Offcuts and dust collect in a steel funnel below a laser cutter's bed. Users rake them out through an opening in the funnel's front wall, and this cover shuts it.

- Opening: at most 400 wide and 110 high, its lower corners cut away so that it is 220 wide at the bottom.
- M4 threads in the wall: 215 mm to each side of the opening's middle and 25 above it.
- Opened and shut by hand, without tools, by hire customers.
- It passes through a door opening 540 x 396 mm.
- An extractor draws air from the funnel; leaks weaken it.
- Glowing scrap may lie against the cover.
- 300 a year.

Glowing scrap rules out plastic. A flat plate of 1.5 mm DC01 is stiff enough, because the extractor's suction draws it onto the wall and the scrap only leans on it.

The cover is a plain rectangle, 454 x 180 mm, and doesn't follow the opening's cut corners. It laps the opening by 60 mm above, by 10 mm below and by 27 mm at each end, where the screws need the width. The 4.5 mm holes sit 12 mm from the ends and take M4 thumb screws, so no key is needed.

Two screws are enough with so little load, and they are quick to undo.

The holes are at mid-height, so the cover shuts the opening either way up. A plate only 130 mm high, with 10 mm of lap above as below, has its holes 25 mm above its middle and can also be screwed on upside down. It then leaves the lowest 40 mm of the opening uncovered, where glowing scrap can fall out and the extractor loses suction. The other 50 mm of height are all at the top. The top edge comes 90 mm above the screws; the bed stops 98 mm above them at its lowest.

The blank is laser-cut with 5 mm corners and powder-coated. It has no folds, so it lies flat and can be wiped clean.

The model, in CadQuery:

```python
"""Clean out cover."""

import cadquery as cq

CLEAR = {3: 3.4, 4: 4.5, 5: 5.5, 6: 6.6, 8: 9}  # ISO 273, medium
T = 1.5
CLEAN_OUT = (400, 110)
CLEAN_OUT_SCREWS = (430, 25)
SIDES = (-1, 1)


def grid(w, h, centre=(0, 0)):
    """The corners of a hole pattern; two points if w or h is 0."""
    return sorted({(centre[0] + i * w / 2, centre[1] + j * h / 2) for i in SIDES for j in SIDES})


CLEAN_OUT_HOLES = grid(CLEAN_OUT_SCREWS[0], 0, (0, CLEAN_OUT_SCREWS[1]))

result = (
    cq.Workplane("XY")
    .center(0, CLEAN_OUT_SCREWS[1])  # level with the holes, so that it shuts the opening either way up
    .rect(CLEAN_OUT_SCREWS[0] + 24, CLEAN_OUT[1] + 20 + 2 * CLEAN_OUT_SCREWS[1])
    .extrude(T)
    .edges("|Z")
    .fillet(5)
    .faces(">Z")
    .workplane(origin=(0, 0, T))
    .pushPoints(CLEAN_OUT_HOLES)
    .hole(CLEAR[4])
)
```
